A robot's formed end covers meet flat side panels at four upright joints. Behind each joint, this part ties the end cover to the panel's screws, so that the cover needs none of its own.

- Datum: the joint line, and height above the floor.
- Panel and cover are 3 mm ABS, with their inner faces level at the joint. From there the cover leans inward by 1.5 degrees in plan.
- The panel is held to a steel frame by M4 screws, 16 from the joint at heights of 140 and 296. Between panel and frame there is a gap of 1.5.
- The cover runs from 30 to at least 390 high.
- The cover must come off with this part once the panel is off.
- It carries the cover's weight and everyday knocks. Formed covers vary by some tenths of a millimetre.
- 800 a year.

The 1.5 mm gap between panel and frame sets the thickness: a strip of 1.5 mm sheet fills it, and the panel's screws clamp it there. ABS is the natural choice, since it can be cemented to the ABS cover without screws showing outside.

The strip is 280 high, from 78 to 358, so both screws pass through it with plenty of material above and below. It reaches 26 behind the panel, which leaves 7 mm between the screw holes and its edge. On the cover's side it laps 18, a bond of about 5,000 mm2.

The holes are 5.5 for M4 screws. That gives 0.75 all round to take up the spread of formed covers.

The blank is cut flat and then set hot to the cover's 1.5 degrees, so the glued lap lies flat on the cover. No tool beyond a simple form is needed.

The model, in build123d:

```python
"""Joint strip. Bonded in an end cover, it reaches behind the side panel and takes its screws.

The origin is on the joint line, in the middle of the sheet and 218 above the floor; x points to the end cover, y outward and z up.
"""

import math
from build123d import *

BAND = 1.5
DRAFT = 1.5
SLOPE = math.tan(math.radians(DRAFT))
JOINT_X = 160  # where the end covers meet the side panels
PANEL_SCREW_X = 144
PANEL_SCREW_Z = (140, 296)
STRIP_Z, STRIP_HEIGHT, STRIP_LAPS = sum(PANEL_SCREW_Z) / 2, 280, (26, 18)  # behind the side panel and the end cover
CLEAR = {3: 3.4, 4: 4.5, 5: 5.5, 6: 6.6, 8: 9}
UP = (0, 0, 1)
RIGHT = (0, 1, 0)


def strip(points, t, r):
    """Section of bent sheet, t thick, along a middle line, with inside radius r."""
    with BuildSketch() as section:
        with BuildLine():
            FilletPolyline(*points, radius=r + t / 2)
        trace(line_width=t)
    return section.sketch


def holes(d, points, way=UP, length=12):
    """Cuts round holes, centred on the points, in the piece being built."""
    with Locations(*[Plane(p, z_dir=way).location for p in points]):
        Cylinder(d / 2, length, mode=Mode.SUBTRACT)


with BuildPart() as joint:
    extrude(strip([(-STRIP_LAPS[0], 0), (0, 0), (STRIP_LAPS[1], -STRIP_LAPS[1] * SLOPE)], BAND, 30), amount=STRIP_HEIGHT / 2, both=True)
    holes(CLEAR[5], [(PANEL_SCREW_X - JOINT_X, 0, z - STRIP_Z) for z in PANEL_SCREW_Z], RIGHT)

result = joint.part
```
